Design the metal shield behind a disk tray's plastic bezel. Datum: tray centre x = 0, underside z = 0, the shield's rear face y = 0.

- Pass 0.7 l/s between x = -21 and 27; air holes 6 at most.
- Give metal contact above, below and at both sides. The disk's lid is at z = 27.16.
- A sprung strip, 90.2 wide from x = -51.6, hooks on above: five hooks behind and six in front, alternating at 8.2 pitch, 14.4 apart in y.
- Fit between side supports 103.2 apart: a dimple on each of two wings, which stand 104.8 apart. A side spring hooks round each wing at y = -0.9 and -9.9, between z = 6.1 and 22.1; leave its hooks room. Screws of 2.5 at x = -29.5 and 33, z = 7, and at both sides, y = -5.4, z = 14.1.
- Pegs of 2 at x = -38.5 and 39, z = 5.2. Light pipes 1.5 × 2 at x = -48.75, z = 5.1 and 9.5.
- Side barbs on the bezel, 1.6 × 2.4, at y = -7.9, z = 9.6 and 18.6.
- Two notches in the bezel's top edge, 6.4 wide at x = -6.5 and 9.9, reach forward to y = -17.1 and take tabs.
- Seat a 4 mm coil spring at x = -40, z = 12.8.
- Clear a lever ear at the top right. It turns about x = 47.2, y = -14.8, and its claw swings back to y = -5.7.
- 200,000 a year.

One folded piece gives contact on four sides without joints. I use 0.38 stainless 304 from a progressive die: bare stainless keeps a clean contact face, and thin sheet allows narrow webs.

The 59 hexagons are 4.1 across flats and 4.7 across corners, under the 6 limit. Webs of 0.6 stay wider than the sheet is thick. Together the holes open about 860 mm², so 0.7 l/s passes at roughly 0.8 m/s, a little more where the bezel covers some.

The deck folds forward at z = 27.4, just over the disk's lid. Its front edge has teeth between the strip's hooks, and five slots run through the bend for the rear ones. The right end is cut back for the lever. A flat land folds forward below.

Side flanges take the side screws and have windows that snap over the barbs, so the front holds together before it is screwed down. A small dimple centres the coil spring.

The model, in CadQuery:

```python
"""Vent wall."""

import cadquery as cq
from math import cos, pi, sqrt

PAN_T = 0.61
HALF = 53
WING_DIMPLE = 0.8
FIX_X, PEG_X = (-29.5, 33), (-38.5, 39)  # the screws and pegs that hold the bezel
FIX_Z = 7
FIX_HOLE_D = 2.9
PEG_Z = 5.2
PEG_HOLE_D = 2.4
WALL_T, WALL_R = 0.38, 0.4
TOP_LEAF_HALF, TOP_LEAF_PITCH, TOP_LEAF_SECTIONS = 7.2, 8.2, 11
TOP_LEAF_HOOKED = range(1, 11, 2)
SIDE_LEAF_HALF = 4.5
SLIT_W = 0.5
WALL_BEND = WALL_T + WALL_R
WALL_HALF, DECK_X = HALF - PAN_T - WING_DIMPLE, (-51.6, 52)
DECK_Z = 27.4  # over the disk's lid, at 27.16
HOOK_Y, HOOK_SLOT_DOWN = -0.9, 1.5  # the leaves' rear hooks, and the slots through which the top spring's are slid on
DECK_FRONT, DECK_TIP = HOOK_Y - 2 * TOP_LEAF_HALF, -16  # under the top spring's front hooks, and between them
DECK_FINGER = (38.8, 41.2)  # beside the top spring's end
DECK_CUT = [(DECK_FINGER[0], DECK_FRONT), *[(x, DECK_TIP, 0.3) for x in DECK_FINGER], (DECK_FINGER[1], -10.7, 0.5),
            (46.2, -5.2, 0.5), (DECK_X[1], -5.2, 0.3)]  # clears the claw
DECK_TAB = (3.6, 0.9)  # two tabs that lie in the bezel's notches
TOP_LEAF_X = DECK_X[0] + TOP_LEAF_PITCH * TOP_LEAF_SECTIONS / 2
WING_Y, WING_FRONT = HOOK_Y - SIDE_LEAF_HALF, HOOK_Y - 2 * SIDE_LEAF_HALF
FLANGE_H, FLANGE_RELIEF = 15, 1  # side flanges, clamped between the wings and the bezel
BARB_Y = -7.9
BARB_OFF = 4.5
BARB = (1.6, 2.4)
VENT_AF, VENT_PITCH, VENT_FIRST, VENT_COLUMNS, VENT_ROWS = 4.1, 4.7, (-23.2, 4.3), 13, 5
SEAT_D, SEAT_H = 1.2, 0.8  # spigot for the button spring
BACK = -WALL_T
HEIGHT = 27.2
LEVER_FOOT = 1  # the lever clears the bay's floor, with all the play of its hinge
MID = (LEVER_FOOT + HEIGHT) / 2
NOTCH_SECTIONS = (5, 7)
PLAY = 0.2
BUTTON_AT = (-40, 12.5)
CATCH_Z = 12.8
PIPE_W = 1.5
PIPE_H = 2
PIPE_Z = (13.3, 17.7)
PIPE_DROP = 8.2
NOSE_X = -49.5


def bend(start, end, toward, radius, thickness):
    """A right-angle bend round the line from start to end, filling the quadrant that toward points into."""
    axis = cq.Vector(*end) - cq.Vector(*start)
    outer = radius + thickness
    a, b = radius * sqrt(0.5), outer * sqrt(0.5)
    return (
        cq.Workplane(cq.Plane(start, toward, axis))
        .moveTo(a, -a)
        .threePointArc((radius, 0), (a, a))
        .lineTo(b, b)
        .threePointArc((outer, 0), (b, -b))
        .close()
        .extrude(axis.Length)
    )


VENTS = [(VENT_FIRST[0] + i * VENT_PITCH * cos(pi / 6), VENT_FIRST[1] + (j + i % 2 / 2) * VENT_PITCH)
         for i in range(VENT_COLUMNS) for j in range(VENT_ROWS - i % 2)]
NOSES = [(NOSE_X + PIPE_W / 2, z - PIPE_DROP) for z in PIPE_Z]
NOSE_HOLE = (PIPE_W + 3 * PLAY, PIPE_H + 3 * PLAY)
SPRING_AT = (BUTTON_AT[0], CATCH_Z)
TOP_SECTIONS = [TOP_LEAF_X + (k - (TOP_LEAF_SECTIONS - 1) / 2) * TOP_LEAF_PITCH for k in range(TOP_LEAF_SECTIONS)]
BARB_Z, BARB_HOLE = (MID - BARB_OFF, MID + BARB_OFF), (BARB[0] + PLAY, BARB[1] + 3 * PLAY)
FLANGE_Z = (MID - FLANGE_H / 2, MID + FLANGE_H / 2)
WAIST_Z = (FLANGE_Z[0] - FLANGE_RELIEF, FLANGE_Z[1] + FLANGE_RELIEF)  # the side springs' hooks pass here


def deck_edge():
    """Its front edge, from left to right: a tooth stands between each two of the top spring's hooks."""
    corners, tooth = [(DECK_X[0], DECK_FRONT, 0.3)], (TOP_LEAF_PITCH - SLIT_W) / 2
    for k in TOP_LEAF_HOOKED:
        half = [(tooth, DECK_FRONT), (tooth, DECK_TIP, 0.2)]
        if k in NOTCH_SECTIONS:
            half += [(DECK_TAB[0] / 2, DECK_TIP), (DECK_TAB[0] / 2, DECK_TIP - DECK_TAB[1], 0.3)]
        corners += [(TOP_SECTIONS[k] + way * x, *rest) for way in (-1, 1) for x, *rest in half[::-way]]
    return corners + DECK_CUT


edge, top, (left, right), (low, high) = WALL_HALF - WALL_BEND, DECK_Z - WALL_BEND, DECK_X, WAIST_Z
wall = (
    cq.Workplane("XZ")
    .polyline([(left, WALL_BEND), (right, WALL_BEND), (right, low), (edge, low), (edge, high), (right, high),
               (right, top), (left, top), (left, high), (-edge, high), (-edge, low), (left, low)])
    .close()
    .pushPoints(VENTS)
    .polygon(6, VENT_AF / cos(pi / 6))
    .pushPoints([(x, FIX_Z) for x in FIX_X])
    .circle(FIX_HOLE_D / 2)
    .pushPoints([(x, PEG_Z) for x in PEG_X])
    .circle(PEG_HOLE_D / 2)
    .extrude(WALL_T)
)
nose_holes = cq.Workplane("XZ").pushPoints(NOSES).rect(*NOSE_HOLE).extrude(WALL_T).edges("|Y").fillet(0.3)
wall = wall.cut(nose_holes)
seat = cq.Workplane(obj=cq.Solid.makeCone(
    SEAT_D / 2 + SEAT_H, SEAT_D / 2, SEAT_H, cq.Vector(SPRING_AT[0], BACK, SPRING_AT[1]), cq.Vector(0, -1, 0)))
wall = wall.union(seat).cut(seat.translate((0, WALL_T, 0)))

# Deck under the top spring
corners = [(left, -WALL_BEND), *deck_edge(), (right, -WALL_BEND)]
deck = cq.Workplane("XY", origin=(0, 0, DECK_Z)).polyline([c[:2] for c in corners]).close().extrude(-WALL_T)
for x, y, *radius in corners:
    if radius:
        deck = deck.edges(cq.selectors.NearestToPointSelector((x, y, DECK_Z - WALL_T / 2))).fillet(radius[0])
hook_slots = (
    cq.Workplane("XY", origin=(0, 0, DECK_Z))
    .pushPoints([(x, HOOK_Y / 2) for x in TOP_SECTIONS[1::2]])
    .rect(TOP_LEAF_PITCH, -HOOK_Y)
    .extrude(-HOOK_SLOT_DOWN)
)
wall = (
    wall.union(bend((left, -WALL_BEND, top), (right, -WALL_BEND, top), (0, 1, 1), WALL_R, WALL_T))
    .union(deck)
    .cut(hook_slots)
)

# Land under the bezel, for the top spring of the tray below or the bay's fingers
land = (
    cq.Workplane("XY", origin=(left, DECK_TIP, 0))
    .box(right - left, -WALL_BEND - DECK_TIP, WALL_T, centered=False)
    .edges("|Z and <Y")
    .fillet(1)
)
wall = wall.union(bend((left, -WALL_BEND, WALL_BEND), (right, -WALL_BEND, WALL_BEND), (0, 1, -1), WALL_R, WALL_T)).union(land)

# Side flanges
for side in (-1, 1):
    flange = (
        cq.Workplane("YZ", origin=(side * WALL_HALF, 0, 0))
        .center((WING_FRONT - WALL_BEND) / 2, MID)
        .rect(-WALL_BEND - WING_FRONT, FLANGE_H)
        .extrude(-side * WALL_T)
        .edges("|X and <Y")
        .fillet(0.5)
    )
    wall = wall.union(bend(*[(side * edge, -WALL_BEND, z) for z in FLANGE_Z], (side, 1, 0), WALL_R, WALL_T)).union(flange)
screw_holes = cq.Workplane("YZ").center(WING_Y, MID).circle(FIX_HOLE_D / 2).extrude(HALF, both=True)
barb_holes = (
    cq.Workplane("YZ")
    .pushPoints([(BARB_Y, z) for z in BARB_Z])
    .rect(*BARB_HOLE)
    .extrude(HALF, both=True)
    .edges("|X")
    .fillet(0.2)
)
wall = wall.cut(screw_holes).cut(barb_holes)

result = wall
```
